- A tiller swings up and down on two trunnions, one on each side of a gearbox. This piece joins the tiller to one trunnion.
- Datum: the outer face of the trunnion's flange. The trunnion is 60 mm in diameter and ends 83.5 mm out.
- A bronze bush, 60 x 70 x 80 mm, is pressed into the piece and runs on the trunnion. Graphite plugs in it do the greasing.
- Four M10 bolt heads stand 6.4 mm out of the trunnion's flange on a 104 mm circle, 18.6 mm across corners. The piece swings 49 degrees past them.
- On the tiller's side comes a flange, 128 mm across and 15 mm thick, with its inner face 89.5 mm out. It has four 11 mm holes on a 104 mm circle, for M10 x 25 bolts put in from outside.
- The lift cylinder pulls with up to 13.5 kN, 97 mm out.
- Outdoors, in mud. 800 a year.

This is a round piece with one accurate bore, so I turn it from thick S235 tube.

The bolt heads settle the barrel. Their corners reach in to a circle of 85.4 mm, so an 84 mm barrel swings past them with 0.7 mm to spare. That leaves 7 mm of wall round the 70 mm bore. A thicker barrel would hit the heads.

The hub is 89 mm long and starts 0.5 mm from the trunnion's flange, so it doesn't rub. The bush goes in from that end. 13.5 kN over 60 x 80 mm is 2.8 MPa on average; since the cylinder pulls beyond the bush's outer end, that edge carries more and will wear first.

At the tiller's end the piece widens to a flange of 128 mm, 14 mm thick, tapped M10. The bolts pass 15 mm of mating flange and hold in 10 mm of thread.

The model, in OpenSCAD:

```openscad
// Pivot hub. z runs outward along the trunnion; the outer face of the trunnion's flange is at z = 138.

$fn = 192;

RAIL_X = 235;
RAM_X = RAIL_X;
HUB_X = [138.5, RAM_X - 7.5];
FLANGE_D = 128;
FLANGE_PCD = 104;
FLANGE_T = 14;
HUB_D = 84;
BORE_D = 70;
HOLE_D = 10;
CHAMFER = 1;
LEAD = 0.6;
eps = 0.01;

z0 = HUB_X[0];
z1 = HUB_X[1];

module ring(d, count, start = 45) {
    for (k = [0 : count - 1])
        rotate([0, 0, start + 360 * k / count])
            translate([d / 2, 0, 0])
                children();
}

// The turned piece, chamfered at both ends, with a lead-in at both mouths of the bore.
module hub() {
    rotate_extrude()
        polygon([
            [BORE_D / 2 + LEAD, z0],
            [HUB_D / 2 - CHAMFER, z0],
            [HUB_D / 2, z0 + CHAMFER],
            [HUB_D / 2, z1 - FLANGE_T],
            [FLANGE_D / 2, z1 - FLANGE_T],
            [FLANGE_D / 2, z1 - CHAMFER],
            [FLANGE_D / 2 - CHAMFER, z1],
            [BORE_D / 2 + LEAD, z1],
            [BORE_D / 2, z1 - LEAD],
            [BORE_D / 2, z0 + LEAD]
        ]);
}

difference() {
    hub();
    ring(FLANGE_PCD, 4)
        translate([0, 0, z1 - FLANGE_T - eps])
            cylinder(d = HOLE_D, h = FLANGE_T + 2 * eps);
}
```
